An antenna mast has to stand upright on a drone's 20 mm arm tube. You design its base; 80 a year.

Datum is the tube's axis below the mast, x along the arm. Two clamps grip the tube at x = ±17. Their flat tops are 12.5 mm above the axis, 7 mm long and 34 mm wide, and M3 screws pass through them at 13 mm to each side. The mast is aluminium tube, 10 mm outside and 8 inside, 203 mm long, and stays in the base for good. A 1.8 mm antenna lead runs down inside it and must get out at the bottom, where there are 2.5 mm between the clamps' top level and the tube.

The antenna's middle is about 260 mm above the clamps. Someone will brush against it: allow 25 N there, from any side. Keep it light, and fit for sun and spray drift.

The side push governs. At the top of the 5 mm base, 25 N acts with a lever of about 254 mm, so 6.3 N m. A 16 mm boss with a 10.2 mm bore has a section modulus of 336 mm³, which gives 19 MPa across the arm, even without counting the mast inside. Along the arm, 3 mm ribs help.

PETG carries that only if the layers run up the boss, so the part is printed on end. The bore then lies flat and gets a small flat roof to print cleanly.

The mast is glued 20 mm deep and stands on a shoulder 3 mm above the underside. An 8 mm hole goes on through, so the lead comes out between base and arm. The base is 42 x 33 mm and has 3.4 mm holes over the clamp screws.

CAD program (FreeCAD, mm):

```python
"""Mast foot. Its underside is at z = 0, 12.5 mm above the arm tube's axis."""

import math
import FreeCAD as App
import Part
from FreeCAD import Vector

M3_CLEAR = 3.4
TUBE_WALL = 1
PRINT_PLAY = 0.2
CLAMP_SCREW = 13
MAST_D = 10
FOOT, FOOT_SCREW, FOOT_BOSS, FOOT_SEAT, FOOT_RIB = (42, 33, 5), 17, (16, 23), 3, (3, 16)


def polar(r, angle):
    return r * math.cos(math.radians(angle)), r * math.sin(math.radians(angle))


def corners(x, y):
    return [(x, y), (-x, y), (-x, -y), (x, -y)]


def polygon_face(points):
    return Part.Face(Part.makePolygon(points + points[:1]))


def flat_roof(d, angle):
    """What a lying bore needs on its upper side to print without support."""
    shoulder, rise = polar(d / 2, 45)[0], 1.7
    roof = polygon_face([
        Vector(shoulder, -shoulder, 0),
        Vector(shoulder + rise, rise - shoulder, 0),
        Vector(shoulder + rise, shoulder - rise, 0),
        Vector(shoulder, shoulder, 0),
    ])
    roof.rotate(Vector(0, 0, 0), Vector(0, 0, 1), angle)
    return roof


FOOT_HOLES = corners(FOOT_SCREW, CLAMP_SCREW)

foot = Part.makeBox(*FOOT, Vector(-FOOT[0] / 2, -FOOT[1] / 2, 0))
foot = foot.makeFillet(3, [e for e in foot.Edges if abs(e.CenterOfMass.z - FOOT[2] / 2) < 0.01])
boss = Part.makeCylinder(FOOT_BOSS[0] / 2, FOOT_BOSS[1])
rib = polygon_face([
    Vector(1 - FOOT[0] / 2, -FOOT_RIB[0] / 2, FOOT[2]),
    Vector(FOOT[0] / 2 - 1, -FOOT_RIB[0] / 2, FOOT[2]),
    Vector(FOOT_BOSS[0] / 2 - 1, -FOOT_RIB[0] / 2, FOOT_RIB[1]),
    Vector(1 - FOOT_BOSS[0] / 2, -FOOT_RIB[0] / 2, FOOT_RIB[1]),
]).extrude(Vector(0, FOOT_RIB[0], 0))
foot = foot.fuse(boss).removeSplitter()
foot = foot.fuse(rib).removeSplitter()

bore = Part.makeCylinder((MAST_D + PRINT_PLAY) / 2, FOOT_BOSS[1] - FOOT_SEAT, Vector(0, 0, FOOT_SEAT))
foot = foot.cut(bore)
sink_r = MAST_D / 2 + 0.6
foot = foot.cut(Part.makeCone(0, sink_r, sink_r, Vector(0, 0, FOOT_BOSS[1] - sink_r)))

# the foot prints on end
roof = flat_roof(MAST_D + PRINT_PLAY, 0)
roof.translate(Vector(0, 0, FOOT_SEAT))
foot = foot.cut(roof.extrude(Vector(0, 0, FOOT_BOSS[1])))

# the coaxial lead leaves between the foot and the arm
foot = foot.cut(Part.makeCylinder(MAST_D / 2 - TUBE_WALL, FOOT_BOSS[1] + 2, Vector(0, 0, -1)))
for x, y in FOOT_HOLES:
    foot = foot.cut(Part.makeCylinder(M3_CLEAR / 2, FOOT_BOSS[1] + 2, Vector(x, y, -1)))

result = foot.removeSplitter()
Part.show(result)
```
